A waterproof steering servo needs a cover that closes its gear train, mounts it to the chassis and steadies the output shaft; 50,000 are made a year. With heights from the seam on a 40 × 20 mm case and x from its middle, it meets chassis screws on 48 × 10 mm (holes 4.5 mm, seating face at 2.4), a 6 × 10 × 3 mm bearing at x = 10 from height 10.2 under 180 N, a 6 × 1.2 mm O-ring above that on the 5.99 mm shaft, fixed 2 mm pins at x = -1 and -10 that end at 13.3 and 12.5, and M2 screws at ±17.6, ±7.6, round which the gear deck has recesses of 1.96 mm radius. Gears turn inside up to 10.15 high, and an output lug of 7.2 mm radius, 2.4 mm wide, between heights 7.3 and 9.9, must stop 93° either side of +x against 140 N.

One piece has to seal, mount and locate, so I mould it in PA6-GF30. The tool parts at the underside of the tabs, and the walls draft both ways from there, so it needs no slides.

One core forms everything that must line up. The bearing seat is 9.96 mm, a 0.04 mm press. Above it the O-ring's gland is 8.05 mm across, which squeezes the ring by 14% on a 5.99 mm journal, and the bearing shuts it in. The blind pin seats end at 13.6 and 12.8, leaving 0.3 mm of end room, so a pin can't hold the seam open.

Four corner posts of 2 mm radius take the thread-forming screws and fit the deck's recesses with 0.04 mm interference.

The end stops are arcs of wall, 2 mm thick, with flat faces. Two webs tie each to the side wall, so the lug's 140 N doesn't bend a free-standing arc. The main roof is 1.3 mm thick, with ribs between the bosses.

CAD program (CadQuery, mm):

```python
"""Gear cover."""

from math import radians, tan
import cadquery as cq

CASE_L = 40
CASE_W = 20
CASE_R = 1
WALL = 1.25
ROOM_L, ROOM_W = CASE_L - 2 * WALL, CASE_W - 2 * WALL
DRAFT, FINE_DRAFT = 1.2, 0.6  # outside and inside the mouldings
EDGE_R, BLEND_R, LEAD_IN = 0.2, 0.1, 0.3
ROOT_R = 0.35  # inside corners of the mouldings
OUTPUT_X = 10
TRAVEL, OVERTRAVEL = 90, 3  # each way: by pulse, and on to the stop


class Teeth:
    def __init__(self, module, count, shift):
        self.pitch_d = module * count
        self.tip_d = module * (count + 2 + 2 * shift)


PINION_2, WHEEL_3 = Teeth(0.4, 10, 0.4), Teeth(0.4, 35, -0.4)
PINION_3, OUTPUT_WHEEL = Teeth(0.4, 14, 0.4), Teeth(0.4, 41, -0.4)
CENTRE_X = OUTPUT_X - (PINION_3.pitch_d + OUTPUT_WHEEL.pitch_d) / 2
OUTER_X = CENTRE_X - (PINION_2.pitch_d + WHEEL_3.pitch_d) / 2
FACE_3 = 2.2
FACE_4 = 4
END_PLAY = 0.05
TOP_PLAY = 0.15
GEAR_GAP, CASE_GAP = 0.4, 0.3  # from a wheel to the next one over it, and to deck and cover
PLASTIC_PRESS = 0.04
PIN_D, CENTRE_PIN_L, OUTER_PIN_L, PIN_PLAY = 2, 15.8, 9.8, 0.3  # ISO 3096 needle rollers, never over length; pressed into the deck, with end play in the cover's seats
OUTPUT_Z = 3.3
WHEEL_3_Z = OUTPUT_Z + FACE_4 + GEAR_GAP
UPPER_BEARING_Z = WHEEL_3_Z + FACE_3 + CASE_GAP
TRAIN_TOP = UPPER_BEARING_Z - END_PLAY
PIN_BOSS_Z = TRAIN_TOP + TOP_PLAY
BEARING = (6, 10, 3)  # MR106ZZ: bore, outside, width. Rated 218 N static; stall with 88 N on the spline puts 145 N on the lower and 180 N on the upper
RELIEF_D, RELIEF_H = 8.6, 0.1  # clears a bearing's inner ring and shield
STOP_W = 2.4
SCREW_PITCH = 0.4
SCREW_HOLE, SCREW_PILOT, PILOT_DEPTH = 2.2, 1.7, 10.7
SCREW_X, SCREW_Y = 17.6, 7.6
SCREW_PLACES = [(sx * SCREW_X, sy * SCREW_Y) for sx, sy in ((-1, -1), (1, 1), (1, -1), (-1, 1))]
CORNER_POST_R = 2
SHOULDER_Z, PLATEAU_Z, STEP_Z, FRAME_Z, BOSS_Z = 12, 14, 13.7, 14.3, 15.1
END_STEP, END_DRAFT = 0.3, 2.5  # from the tabs up, the end walls stand proud of the skirt
TAB_Z, TAB_T, TAB_SPAN, TAB_W, TAB_R = 2.4, 2.5, 54, 18, 1.5
MOUNT_L, MOUNT_W, MOUNT_D, MOUNT_SLOT = 48, 10, 4.5, 3  # standard servo mounting pattern
TAB_RIB_X, TAB_RIB_W, TAB_RIB_H, TAB_RIB_L, SLOT_EDGE_R = 20, 1, 1.6, 6.8, 0.4
PLATEAU_X, PLATEAU_W, PLATEAU_R, PLATEAU_CORNER, STEP_R = -13.7, 17.7, 9.5, 1, 6.2
FRAME_L = 12.2
LABEL_X = -7.5
LABEL_L = 10.5
LABEL_W = 15.4
LABEL_R, LABEL_RECESS, LABEL_MARGIN = 0.25, 0.2, 0.1
BOSS_D, BOSS_FACE_D, BOSS_FACE_H, SHAFT_HOLE = 13, 10.8, 0.1, 6.3
PIN_MARK_D = 4.4  # round tongue of the label frame, over the centre pin
DIMPLE_AT, DIMPLE_D, DIMPLE_H, PIP_D = (2, 5), 2.3, 0.4, 0.9
ROOF, ROOM_CORNER_R = 1.3, 0.5
CEILING_Z, ROOF_Z = SHOULDER_Z - ROOF, PLATEAU_Z - ROOF
BEARING_BOSS_D, PIN_BOSS_D, RIB_T = 12.4, 4.6, 0.9
BEARING_SEAT_D, BEARING_SEAT_TOP = BEARING[1] - PLASTIC_PRESS, UPPER_BEARING_Z + BEARING[2]
SHAFT_GLAND_D, SHAFT_GLAND_TOP, GLAND_LEAD_IN = 8.05, 14.55, 0.15  # the greased shaft ring is squeezed by 14% and shut in by the bearing
LUG_R, LUG_T = 5.35, 2  # end stops: an arc of wall on each side
LUG_WEBS = ((0, 1.6), (2.7, 1.2))  # tie each stop to the side wall: distance behind its face, thickness
LUG_Z = OUTPUT_Z + FACE_4 + CASE_GAP
DECK_T = 2.5
CENTRE_PIN_Z, OUTER_PIN_Z = -DECK_T, 2.7  # the centre pin goes right through the deck
COVER_SEATS = ((CENTRE_X, PIN_BOSS_Z, CENTRE_PIN_Z + CENTRE_PIN_L + PIN_PLAY), (OUTER_X, PIN_BOSS_Z, OUTER_PIN_Z + OUTER_PIN_L + PIN_PLAY))


def drafted(sketch, z0, z1, angle, end_r=0):
    """A prism of the sketch that stands on z0 and narrows toward z1, up or down; end_r rounds its edges at z1."""
    prism = cq.Workplane(origin=(0, 0, z0)).placeSketch(sketch).extrude(z1 - z0, taper=angle)
    if end_r:
        prism = prism.faces(">Z" if z1 > z0 else "<Z").edges().fillet(end_r)
    return prism


def wall_section(half, angle):
    """Section of the body between two opposite walls, from the tabs up to the shoulder."""
    top = half - (SHOULDER_Z - TAB_Z) * tan(radians(angle))
    return [(-half, TAB_Z), (half, TAB_Z), (top, SHOULDER_Z), (-top, SHOULDER_Z)]


def notched_room(notch_r, corner_r):
    """The inside of the case, less a rounded notch at each case screw."""
    notches = [(x + (5 if x > 0 else -5), y + (5 if y > 0 else -5)) for x, y in SCREW_PLACES]
    return (
        cq.Sketch()
        .rect(ROOM_L, ROOM_W)
        .push(notches)
        .rect(10 + 2 * notch_r, 10 + 2 * notch_r, mode="s")
        .reset()
        .vertices("not(<X or >X or <Y or >Y)")
        .fillet(notch_r)
        .reset()
        .vertices("<X or >X or <Y or >Y")
        .fillet(corner_r)
        .reset()
    )


def plateau_outline(inset):
    """Square at the label end, round about the output."""
    length = OUTPUT_X - PLATEAU_X - inset
    return (
        cq.Sketch()
        .push([(OUTPUT_X - length / 2, 0)])
        .rect(length, PLATEAU_W - 2 * inset)
        .reset()
        .push([(OUTPUT_X, 0)])
        .circle(PLATEAU_R - inset)
        .reset()
        .clean()
        .vertices(_plateau_corners(inset))
        .fillet(PLATEAU_CORNER)
        .reset()
    )


def _plateau_corners(inset):
    """The four ends of the plateau's straight sides."""
    y = PLATEAU_W / 2 - inset
    upper = cq.selectors.BoxSelector((PLATEAU_X - 1, y - 0.01, -1), (OUTPUT_X - 0.01, y + 0.01, 1))
    lower = cq.selectors.BoxSelector((PLATEAU_X - 1, -y - 0.01, -1), (OUTPUT_X - 0.01, -y + 0.01, 1))
    return upper + lower


def disc(x, d):
    return cq.Sketch().push([(x, 0)]).circle(d / 2).reset()


def tab_outline():
    y = (MOUNT_W + MOUNT_D) / 2
    right = cq.selectors.BoxSelector((MOUNT_L / 2, -y, -1), (TAB_SPAN / 2 + 1, y, 1))
    left = cq.selectors.BoxSelector((-TAB_SPAN / 2 - 1, -y, -1), (-MOUNT_L / 2, y, 1))
    return (
        cq.Sketch()
        .rect(TAB_SPAN, TAB_W)
        .vertices()
        .fillet(TAB_R)
        .reset()
        .rarray(MOUNT_L, MOUNT_W, 2, 2)
        .circle(MOUNT_D / 2, mode="s")
        .reset()
        .rarray(TAB_SPAN, MOUNT_W, 2, 2)
        .rect(TAB_SPAN - MOUNT_L, MOUNT_SLOT, mode="s")
        .reset()
        .clean()
        .vertices(right + left)
        .fillet(SLOT_EDGE_R)
        .reset()
    )


def root_edges(z, within):
    """Edges at height z where a boss meets the face that it stands on; within: the most that they lie from the middle, along and across."""
    x, y = within
    return cq.selectors.BoxSelector((-x, -y, z - 0.01), (x, y, z + 0.01), boundingbox=True)


def end_stop():
    """Meets the output gear's lug with a flat face; trimmed clear of the third wheel."""
    face = STOP_W / 2 - (ROOF_Z - OUTPUT_Z - FACE_4) * tan(radians(FINE_DRAFT))
    reach = CASE_W / 2
    arc = (
        cq.Sketch()
        .circle(LUG_R + LUG_T)
        .circle(LUG_R, mode="s")
        .push([(reach / 2, face + reach / 2)])
        .rect(reach, reach, mode="i")
        .reset()
        .vertices(cq.selectors.NearestToPointSelector((LUG_R, face, 0)))
        .fillet(ROOT_R)
        .reset()
    )
    stop = drafted(arc, ROOF_Z, LUG_Z, FINE_DRAFT)
    for back, thickness in LUG_WEBS:
        start = LUG_R + (LUG_T - back) / 2  # within the arc
        web = cq.Sketch().push([((start + reach) / 2, face + back + thickness / 2)]).rect(reach - start, thickness).reset()
        stop = stop.union(drafted(web, ROOF_Z, LUG_Z, FINE_DRAFT))
    stop = stop.rotate((0, 0, 0), (0, 0, 1), TRAVEL + OVERTRAVEL).translate((OUTPUT_X, 0, 0))
    return stop.cut(drafted(disc(CENTRE_X, WHEEL_3.tip_d + 2 * CASE_GAP), ROOF_Z, LUG_Z, -FINE_DRAFT))


flare = 2 * TAB_Z * tan(radians(DRAFT))
tab_top = TAB_Z + TAB_T

# Body and skirt, drafted both ways from the underside of the tabs
cover = (
    cq.Workplane("XZ")
    .polyline(wall_section((CASE_L + flare) / 2 + END_STEP, END_DRAFT))
    .close()
    .extrude(CASE_W, both=True)
    .intersect(cq.Workplane("YZ").polyline(wall_section((CASE_W + flare) / 2, DRAFT)).close().extrude(CASE_L, both=True))
    .edges("not #Z")
    .fillet(CASE_R)
    .faces(">Z")
    .edges()
    .fillet(EDGE_R)
)
waist = cq.Sketch().rect(CASE_L + flare, CASE_W + flare).vertices().fillet(CASE_R).reset()
cover = cover.union(drafted(waist, TAB_Z, 0, DRAFT))

# Mounting tabs with slotted holes, blended into the end walls, and a rib each
cover = cover.union(drafted(tab_outline(), TAB_Z, tab_top, DRAFT))
cover = cover.edges(root_edges(tab_top, (CASE_L / 2 + 2 * END_STEP, CASE_W))).fillet(EDGE_R)
tab_rib = (
    cq.Workplane("XZ")
    .polyline([(TAB_RIB_X, tab_top), (TAB_RIB_X + TAB_RIB_L, tab_top), (TAB_RIB_X, tab_top + TAB_RIB_H)])
    .close()
    .extrude(TAB_RIB_W / 2, both=True)
)
cover = cover.union(tab_rib).union(tab_rib.mirror("YZ"))

# Curved step over the outer pin, plateau, label frame and shaft boss
cover = cover.union(drafted(disc(OUTER_X, 2 * STEP_R), SHOULDER_Z, STEP_Z, DRAFT, EDGE_R))
cover = cover.union(drafted(plateau_outline(0), SHOULDER_Z, PLATEAU_Z, DRAFT, EDGE_R))
frame = drafted(plateau_outline(0), SHOULDER_Z, FRAME_Z, DRAFT, EDGE_R).cut(
    cq.Workplane(origin=(PLATEAU_X + FRAME_L, 0, 0)).box(CASE_L, 2 * CASE_W, CASE_W, centered=(False, True, False))
)
cover = cover.union(frame)
cover = cover.edges(root_edges(SHOULDER_Z, (OUTPUT_X + PLATEAU_R + BLEND_R, PLATEAU_R + BLEND_R))).fillet(BLEND_R)
cover = cover.union(cq.Workplane(origin=(CENTRE_X, 0, PLATEAU_Z)).circle(PIN_MARK_D / 2).extrude(FRAME_Z - PLATEAU_Z))
cover = cover.cut(
    cq.Workplane(origin=(LABEL_X, 0, FRAME_Z - LABEL_RECESS))
    .rect(LABEL_L + 2 * LABEL_MARGIN, LABEL_W + 2 * LABEL_MARGIN)
    .extrude(LABEL_RECESS)
    .edges("|Z")
    .fillet(LABEL_R + LABEL_MARGIN)
)
cover = (
    cover.union(drafted(disc(OUTPUT_X, BOSS_D), PLATEAU_Z, BOSS_Z - BOSS_FACE_H, DRAFT))
    .edges(cq.selectors.BoxSelector((OUTPUT_X - 1, -1, PLATEAU_Z - 0.1), (OUTPUT_X + 1, 1, BOSS_Z)))
    .fillet(EDGE_R)
    .union(cq.Workplane(obj=cq.Solid.makeCone(BOSS_FACE_D / 2 + BOSS_FACE_H, BOSS_FACE_D / 2, BOSS_FACE_H, cq.Vector(OUTPUT_X, 0, BOSS_Z - BOSS_FACE_H))))
)

# Dimple with its pip
dimple_floor = cq.Vector(*DIMPLE_AT, PLATEAU_Z - DIMPLE_H)
cover = cover.cut(cq.Workplane(obj=cq.Solid.makeCone(DIMPLE_D / 2 - DIMPLE_H, DIMPLE_D / 2, DIMPLE_H, dimple_floor)))
cover = cover.union(cq.Workplane(obj=cq.Solid.makeCone(PIP_D / 2, PIP_D / 2 - 0.1, DIMPLE_H - 0.1, dimple_floor)))

# Gear room, cored up into the plateau and the step, round the four corner posts and the two end stops
room = drafted(notched_room(CORNER_POST_R, ROOM_CORNER_R), 0, CEILING_Z, FINE_DRAFT, ROOT_R)
for outline in (plateau_outline(ROOF), disc(OUTER_X, 2 * (STEP_R - ROOF))):
    room = room.union(drafted(outline, CEILING_Z - ROOT_R, ROOF_Z, FINE_DRAFT, ROOT_R))
stop = end_stop()
room = room.cut(stop).cut(stop.mirror("XZ"))
cover = cover.cut(room)

# Bearing boss, pin bosses and the ribs that tie them
cover = cover.union(drafted(disc(OUTPUT_X, BEARING_BOSS_D), ROOF_Z, UPPER_BEARING_Z, FINE_DRAFT))
for x, mouth, _ in COVER_SEATS:
    cover = cover.union(drafted(disc(x, PIN_BOSS_D), ROOF_Z, mouth, FINE_DRAFT))
long_rib = cq.Sketch().push([((OUTER_X + OUTPUT_X) / 2, 0)]).rect(OUTPUT_X - OUTER_X, RIB_T).reset()
cover = cover.union(drafted(long_rib, ROOF_Z, CEILING_Z, FINE_DRAFT))
for x in (CENTRE_X, OUTER_X):
    cross_rib = cq.Sketch().push([(x, 0)]).rect(RIB_T, PLATEAU_W - ROOF).reset()
    cover = cover.union(drafted(cross_rib, ROOF_Z, CEILING_Z, FINE_DRAFT))

# Bearing seat, relief, O-ring gland and shaft hole
seat_r, seat_top = BEARING_SEAT_D / 2, BEARING_SEAT_TOP
cover = cover.cut(
    cq.Workplane("XZ", origin=(OUTPUT_X, 0, 0))
    .polyline([
        (0, UPPER_BEARING_Z), (seat_r + LEAD_IN, UPPER_BEARING_Z), (seat_r, UPPER_BEARING_Z + LEAD_IN), (seat_r, seat_top),
        (RELIEF_D / 2, seat_top), (RELIEF_D / 2, seat_top + RELIEF_H), (SHAFT_GLAND_D / 2, seat_top + RELIEF_H + GLAND_LEAD_IN),
        (SHAFT_GLAND_D / 2, SHAFT_GLAND_TOP), (SHAFT_HOLE / 2, SHAFT_GLAND_TOP), (SHAFT_HOLE / 2, BOSS_Z), (0, BOSS_Z),
    ])
    .close()
    .revolve(360, (0, 0, 0), (0, 1, 0))
)

# Pin seats and screw pilots
for x, mouth, floor in COVER_SEATS:
    cover = cover.cut(cq.Workplane(origin=(x, 0, mouth)).circle(PIN_D / 2).extrude(floor - mouth))
    cover = cover.cut(cq.Workplane(obj=cq.Solid.makeCone(PIN_D / 2 + LEAD_IN, PIN_D / 2, LEAD_IN, cq.Vector(x, 0, mouth))))
for x, y in SCREW_PLACES:
    cover = cover.cut(cq.Workplane(obj=cq.Solid.makeCone(SCREW_PILOT / 2 + 0.03, SCREW_PILOT / 2 - 0.06, PILOT_DEPTH, cq.Vector(x, y, 0))))
    cover = cover.cut(cq.Workplane(obj=cq.Solid.makeCone(SCREW_HOLE / 2, SCREW_PILOT / 2, SCREW_PITCH, cq.Vector(x, y, 0))))

result = cover
```
